- Drives a small underwater thruster: 39 N ahead, 36 N astern, at about 9,150 rpm. Torque 0.2 N m, 0.3 N m peak.
- Diameter 60 mm, given by the buyer.
- Datum: the rotor's front face, z toward the inlet.
- Rotor: 26.6 mm across with its coating, from z 0 to 25.5. A 6 mm pilot stands 1.7 mm forward. The face has four 3 mm holes at radius 8.5 mm, 90° apart; two must stay open to flush the motor.
- A steel nut, 8 mm across flats, clamps from the front with about 500 N.
- Duct: 61.6 mm bore at its narrowest, z 14.7, with three flats at radius 30.7 mm near the blades. A fixed ring ends at z −3.
- A fixed cup, 29.2 mm across, starts at z 26.2.
- Sea water; 4,000 a year.

Thrust is wanted almost equally both ways, so the two blades are nearly symmetrical foils with round edges on both sides. Their pitch falls from 40 mm at the hub to 26 mm at the tip.

Each blade carries 19.5 N about 8 mm outside the hub. With a section 12.6 mm wide and 2.0 mm thick at the hub, the stress is about 160 / 4.9 = 33 MPa. PBT with 30 % glass bears several times that, is stiff and takes up little water. It is moulded, with the parting line along each blade's chord.

A sharp corner between blade and hub would about double the 33 MPa there, to some 65 MPa, and a fatigue crack could start from it. So a fillet of about 1 mm runs round each blade's root, drawn as narrow bands that the toolmaker blends into one curve. At half the section's thickness it leaves a factor of about 1.2: 1.2 × 33 = 40 MPa.

The hub is a cup over the rotor, 29.6 mm outside, with a wall of 0.8 to 1.3 mm. Its floor is 2 mm thick, 0.3 mm more than the pilot, so the nut clamps plastic and not the pilot. Two 2.9 mm pegs take the torque: 0.3 / (2 × 0.0085) = 18 N each. Two holes in the floor keep the flushing way open.

CAD program (CadQuery, mm):

```python
"""Propeller. Its own front face is on z = 0, so the rotor's front face, the brief's datum, is on z = 2; z points toward the inlet."""

import math
import cadquery as cq

FIT_DRAFT = math.tan(math.radians(0.6))
PLAY = 0.1  # a side, between the hub and the coated rotor
PROP_R = 30
BLADE_COUNT = 2
HUB_LENGTH, HUB_R, HUB_FLOOR, HUB_CORNER = 27.5, 14.8, 2, 2
BLADE_Z = 13.8
# Blade rows: radius, half width, half rise, thickness. Those below 15.8 flare into a root fillet of about 1 mm, to be blended smooth in the mould.
BLADE_ROWS = [(13, 6.2, 2.97, 11), (14.93, 5.82, 2.46, 3.26), (15.16, 5.86, 2.44, 2.67), (15.46, 5.91, 2.42, 2.27), (15.8, 5.97, 2.39, 2.11), (31, 8.7, 1.1, 1.1)]
BLADE_CAMBER = 0.03  # of the thickness: nearly the same thrust both ways
PEG_D, PEG_LENGTH, FLUSH_D = 2.9, 2.2, 3  # drive pegs and flushing holes
BELL_HOLE_R = 8.5
RING_D = 26.4
RING_COAT = 0.1
PILOT_D = 6
PILOT_PLAY = 0.15
BREAK = 0.3  # lead-in chamfers


def turned(*points):
    """A solid of revolution about Z through (radius, z) corners."""
    return cq.Workplane("XZ").polyline(points).close().revolve(360, (0, 0, 0), (0, 1, 0))


def blade_section(radius, half, rise, thickness):
    """A slightly cambered foil with two round edges, so that it works both ways."""
    poles = ((-1, 0), (-1, 0.7), (0, 1.73), (1, 0.7), (1, 0))
    return cq.Wire.assembleEdges([
        cq.Edge.makeBezier([
            cq.Vector(radius, side * u * half, BLADE_Z + side * u * rise + v * thickness * (side / 2 + BLADE_CAMBER))
            for u, v in poles
        ])
        for side in (1, -1)
    ])


def make_propeller():
    bore_r = RING_D / 2 + RING_COAT + PLAY
    tip = cq.Workplane("XY").circle(PROP_R).extrude(HUB_LENGTH).rotate((0, 0, 0), (0, 0, 1), 90)
    blade = cq.Workplane(obj=cq.Solid.makeLoft([blade_section(*row) for row in BLADE_ROWS], True)).intersect(tip)

    propeller = turned(
        (0, 0),
        (HUB_R - BLADE_Z * FIT_DRAFT, 0),
        (HUB_R, BLADE_Z),
        (HUB_R - (HUB_LENGTH - BLADE_Z) * FIT_DRAFT, HUB_LENGTH),
        (0, HUB_LENGTH),
    ).faces("<Z").edges().fillet(HUB_CORNER)
    for i in range(BLADE_COUNT):
        propeller = propeller.union(blade.rotate((0, 0, 0), (0, 0, 1), 90 + i * 360 / BLADE_COUNT))

    mouth_r = bore_r + (HUB_LENGTH - HUB_FLOOR) * FIT_DRAFT
    bore = turned(
        (0, 0),
        ((PILOT_D + PILOT_PLAY) / 2, 0),
        ((PILOT_D + PILOT_PLAY) / 2, HUB_FLOOR - BREAK),
        (PILOT_D / 2 + BREAK, HUB_FLOOR),
        (bore_r, HUB_FLOOR),
        (mouth_r, HUB_LENGTH - BREAK),
        (mouth_r + 0.15, HUB_LENGTH),
        (0, HUB_LENGTH),
    )
    pegs = (
        cq.Workplane("XY", origin=(0, 0, HUB_FLOOR))
        .pushPoints([(0, BELL_HOLE_R), (0, -BELL_HOLE_R)])
        .circle(PEG_D / 2)
        .extrude(PEG_LENGTH)
        .faces(">Z")
        .edges()
        .chamfer(BREAK)
    )
    flush_holes = (
        cq.Workplane("XY")
        .pushPoints([(BELL_HOLE_R, 0), (-BELL_HOLE_R, 0)])
        .circle(FLUSH_D / 2)
        .extrude(HUB_FLOOR)
    )
    return propeller.cut(bore).union(pegs).cut(flush_holes)


result = make_propeller()
```
